We need the load-bearing member of a soccer robot's upper arm. It hangs from the shoulder and carries the elbow servo.

Datum: the shoulder's roll axis, with the arm hanging down. The elbow axis is 90 mm below.

- Shoulder end: a cross bar 5 mm high, 18.5 mm down, with M2 threads 5.5 mm to each side of the middle.
- Elbow servo: its case is 15 mm wide and reaches from 24.5 mm above the elbow axis to 7.5 mm below. Its lugs lie flat against your part, with 2.2 mm holes 27.5 mm above and 10.5 mm below that axis.
- Forearm: it swings round the elbow and needs everything outside a 17 mm radius below the axis.
- Wires run down the part, three of 1.4 mm side by side, and must be held 46 mm down by a cable tie whose loop is 8.4 mm wide inside.

The elbow stalls at 0.64 N m. The shoulder can press the hand, 236 mm down, sideways with 2.7 N. Yearly need: two.

The servo's lugs want a flat face, and the cross bar offers another in the same plane, so the spine can be a flat plate. I cut it from 2 mm 6061-T6 with a window of 15.4 x 32.4 mm, through which the servo passes until its lugs lie on the plate.

The plate narrows from 26 mm at the shoulder to 20.5 mm at the elbow. That leaves a 2.55 mm rail on each side of the window. These rails are the weakest place. With 2.7 N at the hand, 171 mm further down, they would see 2.7 x 171 / 3.4 mm³ = 136 MPa even if the servo gave no help. The alloy yields at about 240.

The lower end tapers to a 6 mm tip round the last lug hole. Nothing there reaches more than about 14 mm from the elbow axis, so the forearm swings past.

Two 12 mm slots lighten the upper half. The 7 mm bar between them has two 3.2 mm holes for a cable tie round the wires.

The model, in CadQuery:

```python
"""Arm spine. Flat; carries the elbow servo in a window.

Drawn lying down: y = 0 is level with the shoulder's roll axis, the elbow is toward -y, and z is the thickness."""

import cadquery as cq

UPPER_ARM = 90
CLEAR = {1.6: 1.8, 2: 2.2, 2.2: 2.4, 2.5: 2.7, 3: 3.2, 8: 8.4}
TIE_T = 1
TIE_SPAN = 8.4
TIE_HOLES = [(s * (TIE_SPAN + TIE_T) / 2, 0) for s in (-1, 1)]


class ArmServo:
    near, far, width = 7.5, 24.5, 15
    lug_end = 3
    lug_x = (10.5, -27.5)
    cheek = 2


WINDOW_R = 3.5
CRADLE_PLAY, CRADLE_R = 0.4, 2  # round a servo's case
ARM_T = ArmServo.cheek
ARM_BLOCK_Z = -18.5
ARM_BLOCK_H = 5
ARM_BLOCK_Y = 5.5
SPINE_W, SPINE_ELBOW_W, SPINE_SLOT_W, SPINE_SLOTS, SPINE_TIE_Z = 26, 20.5, 12, [(-57.5, -49.5), (-42.5, -24)], -46


def window(width, v0, v1, r=WINDOW_R):
    """A rounded window through the spine, by its width and its ends."""
    return (
        cq.Workplane("XY", origin=(0, (v0 + v1) / 2, 0))
        .rect(width, v1 - v0)
        .extrude(ARM_T)
        .edges("|Z")
        .fillet(r)
    )


s = ArmServo
top, half, low, bar = ARM_BLOCK_Z + ARM_BLOCK_H / 2 + 1, SPINE_ELBOW_W / 2, -UPPER_ARM - s.near, s.width / 2 + CRADLE_PLAY / 2
tip, knuckle = -UPPER_ARM - s.lug_x[0] - s.lug_end - 0.3, -UPPER_ARM - s.lug_x[1]

part = (
    cq.Workplane("XY")
    .polyline([
        (SPINE_W / 2, top), (half, knuckle), (half, low - 2), (s.lug_end, tip),
        (-s.lug_end, tip), (-half, low - 2), (-half, knuckle), (-SPINE_W / 2, top),
    ])
    .close()
    .extrude(ARM_T)
    .cut(window(2 * bar, low - CRADLE_PLAY / 2, s.far - UPPER_ARM + CRADLE_PLAY / 2, CRADLE_R))
)
for span in SPINE_SLOTS:
    part = part.cut(window(SPINE_SLOT_W, *span))

result = (
    part
    .pushPoints([(0, -UPPER_ARM - x) for x in s.lug_x] + [(y, ARM_BLOCK_Z) for y in (-ARM_BLOCK_Y, ARM_BLOCK_Y)])
    .circle(CLEAR[2] / 2)
    .cutBlind(ARM_T)
    .pushPoints([(x, SPINE_TIE_Z + y) for x, y in TIE_HOLES])
    .circle(CLEAR[3] / 2)
    .cutBlind(ARM_T)
)
```
